An oil tank has 4 mm steel walls and needs a clean-out opening in one side. This piece makes the thin wall fit to bolt a cover to. All sizes are about the opening's centre.

- Tank wall: has a round hole of 290 mm. The piece is welded to its outside, with a seam inside the hole as well.
- The centre is 215 mm above the tank's floor.
- Cover: 360 mm across and 5 mm thick, on eight M8 × 16 bolts on a 330 mm circle, the first at 22.5°.
- Gasket: seals between 288 and 308 mm diameter, and has ears round the bolts that reach out to 358 mm. Spacers in the ears hold the cover 2.5 mm off.
- A strainer 110 mm across must come out, with a hand round it.
- Load: about half a metre of oil; no leak through the bolt holes.
- 60 a year.

A 4 mm wall gives M8 bolts about three turns and bends between them, so the threads go into a thick flat ring. Each bolt reaches 16 − 5 − 2.5 = 8.5 mm past the cover and spacer. A 10 mm ring holds all of that without the bolt touching the tank wall.

The bore is 280 mm, 10 mm less than the hole in the wall. That leaves a 5 mm step all round for the inner seam, and ample room for the strainer and a hand. The outside matches the cover at 360 mm.

The bolts lie outside the gasket's sealing band and the tank wall closes their holes from behind, so oil doesn't reach the threads. The ring is laser cut from S235 plate, and the eight holes are drilled and tapped in a jig.

The part in build123d (millimetres):

```python
"""Hatch ring."""

import math
from build123d import *

UP = (Align.CENTER, Align.CENTER, Align.MIN)
DOWN = (Align.CENTER, Align.CENTER, Align.MAX)
HATCH_D, HATCH_OD, HATCH_BOLTS, HATCH_RING_T, HATCH_T = 280, 360, 330, 10, 5


def polar(r, angle, centre=(0, 0)):
    return centre[0] + r * math.cos(math.radians(angle)), centre[1] + r * math.sin(math.radians(angle))


def ring(d, count, z=0.0, start=0.0):
    return [Pos(*polar(d / 2, start + 360 * k / count), z) for k in range(count)]


def on(frame, seats):
    return [frame * seat for seat in seats]


def lifted(seats, z):
    return [seat * Pos(0, 0, z) for seat in seats]


HATCH_HOLES = ring(HATCH_BOLTS, 8, HATCH_T, 22.5)


def rod(d, low, high, frame=Location(), mode=Mode.ADD):
    with Locations(frame * Pos(0, 0, low)):
        Cylinder(d / 2, high - low, align=UP, mode=mode)


def bore(d, low, high, frame=Location()):
    rod(d, low, high, frame, Mode.SUBTRACT)


def holes(seats, d, depth, place=Location()):
    """Holes under seats, for a piece that stands at place."""
    with Locations(*on(place.inverse(), seats)):
        Cylinder(d / 2, depth, align=DOWN, mode=Mode.SUBTRACT)


def pipe(d, inner, low, high):
    rod(d, low, high)
    bore(inner, low, high)


with BuildPart() as collar:
    pipe(HATCH_OD, HATCH_D, 0, HATCH_RING_T)
    holes(lifted(HATCH_HOLES, HATCH_RING_T - HATCH_T), 8, HATCH_RING_T)

result = collar.part
```
